Floor of a small robot's body; it carries the rest of the body. Datum: middle of its top face; x sideways, y to the rear.

- Side plates: 3 mm thick, inner faces at x = ±37.5, each with two slots 10 × 3.05 mm at y = ±10.5.
- Motor clamp on top: two M3 screws at x = ±15.5, y = 19.
- Head: a 3 mm board with its front at y = −37. Three prongs point down 3 mm: 3.9, 7 and 3.9 mm wide, with 2.5 mm gaps centred at x = ±4.75.
- Two legs below: 3 mm boards at x = ±22, each with a tab 9.8 mm long and 3 mm high at y = 21.
- Cell holder below, on tape 50 × 24 mm centred at y = −16.
- Two 1.3 mm leads, 2 mm apart, come up round the rear edge at x = −32.
- Loads: 3 N rearward on the head, 81 mm up; 3 N up on either leg.
- 250 a year.

All the joints lie in one plane, so a flat plate does the job: 3 mm MDF, laser-cut with every slot and hole in one go.

The main rectangle is 75 × 65 mm and fills the space between the side plates. Two tabs a side, 9.8 mm long and 3 mm deep, end flush with the plates' outer faces. A tapered tongue reaches 7.5 mm further forward to take the head; the rear edge repeats it.

The head's push is the hard case, since only a 3 mm strip lies in front of its slot. One 20 mm slot would leave that strip free over its whole length. Two webs, 2.3 mm wide, run through the gaps between the prongs and tie it back, so its longest free span is 7.2 mm.

Slots are 3.05 mm wide for 3 mm board. The screw holes are 3.4 mm. A notch 4.5 mm wide and 3 mm deep keeps the two leads in place at the rear edge.

CAD program (CadQuery, mm):

```python
"""Deck. Its z = 0 is the underside; the brief's datum, the top face, is at z = T."""

import cadquery as cq

T = 3
SLOT_W = T + 0.05  # snug on the sheet; the laser's offset is set for each batch
TAB_L = 10
TAB_PLAY = 0.2  # a tab is this much shorter than its slot, and is glued in with PVA
TAB_LEAD = 0.5  # lead-in chamfer
SLIT_W, SLIT_L = 2.5, 7
BOSS_Y = 11
BOSS_D = 4
CLAMP_Y, CLAMP_L = BOSS_Y + BOSS_D / 2, 12
SCREW_X, SCREW_Y, SCREW_HOLE = 15.5, CLAMP_Y + CLAMP_L / 2, 3.4
DECK_W, DECK_L = 75, 65
TONGUE_L, TONGUE_ROOT, TONGUE_TIP = 7.5, 44, 33  # the rear tongue repeats the front one
DECK_TAB_Y = 10.5
LEAD_NOTCH_W, LEAD_NOTCH_L = 4.5, 3  # keeps the holder's leads at the rear edge
SKID_X = 22
SKID_Y = 21
HEAD_Y = -37  # its face
HEAD_TAB_L, HEAD_SLIT_X = 20, 4.75
HEAD_WEB_W = SLIT_W - TAB_PLAY  # a web of the deck runs through each slit, and ties the tongue's tip back
SOCKET_X = (-32, -24)

root, tip = TONGUE_ROOT / 2, TONGUE_TIP / 2
edge_y, tip_y = DECK_L / 2, DECK_L / 2 + TONGUE_L
tongues = (
    cq.Workplane("XY")
    .polyline([
        (root, -edge_y), (root, edge_y), (tip, tip_y), (-tip, tip_y),
        (-root, edge_y), (-root, -edge_y), (-tip, -tip_y), (tip, -tip_y),
    ])
    .close()
    .extrude(T)
)

# Each bar spans the deck and makes a tab, with its lead-in, on both side edges.
span = DECK_W + 2 * T
side_tabs = (
    cq.Workplane("XY")
    .rarray(1, 2 * DECK_TAB_Y, 1, 2)
    .rect(span, TAB_L - TAB_PLAY)
    .extrude(T)
    .edges("|Z")
    .chamfer(TAB_LEAD)
)

lead_notch = (
    cq.Workplane("XY", origin=(SOCKET_X[0], DECK_L / 2, 0))
    .rect(LEAD_NOTCH_W, 2 * LEAD_NOTCH_L)
    .extrude(T)
    .edges("|Z")
    .fillet(LEAD_NOTCH_L / 2)
)

head_slot_y = HEAD_Y + T / 2

deck = (
    cq.Workplane("XY")
    .rect(DECK_W, DECK_L)
    .extrude(T)
    .union(tongues)
    .union(side_tabs)
    # slits in the side tabs
    .rarray(span - SLIT_L, 2 * DECK_TAB_Y, 2, 2)
    .rect(SLIT_L, SLIT_W)
    .cutBlind(T)
    # head slot and its webs
    .pushPoints([(0, head_slot_y)])
    .rect(HEAD_TAB_L, SLOT_W)
    .cutBlind(T)
    .pushPoints([(-HEAD_SLIT_X, head_slot_y), (HEAD_SLIT_X, head_slot_y)])
    .rect(HEAD_WEB_W, SLOT_W)
    .extrude(T)
    # skid slots
    .pushPoints([(-SKID_X, SKID_Y), (SKID_X, SKID_Y)])
    .rect(SLOT_W, TAB_L)
    .cutBlind(T)
    # screw holes
    .pushPoints([(-SCREW_X, SCREW_Y), (SCREW_X, SCREW_Y)])
    .circle(SCREW_HOLE / 2)
    .cutBlind(T)
    .cut(lead_notch)
)

result = deck
```
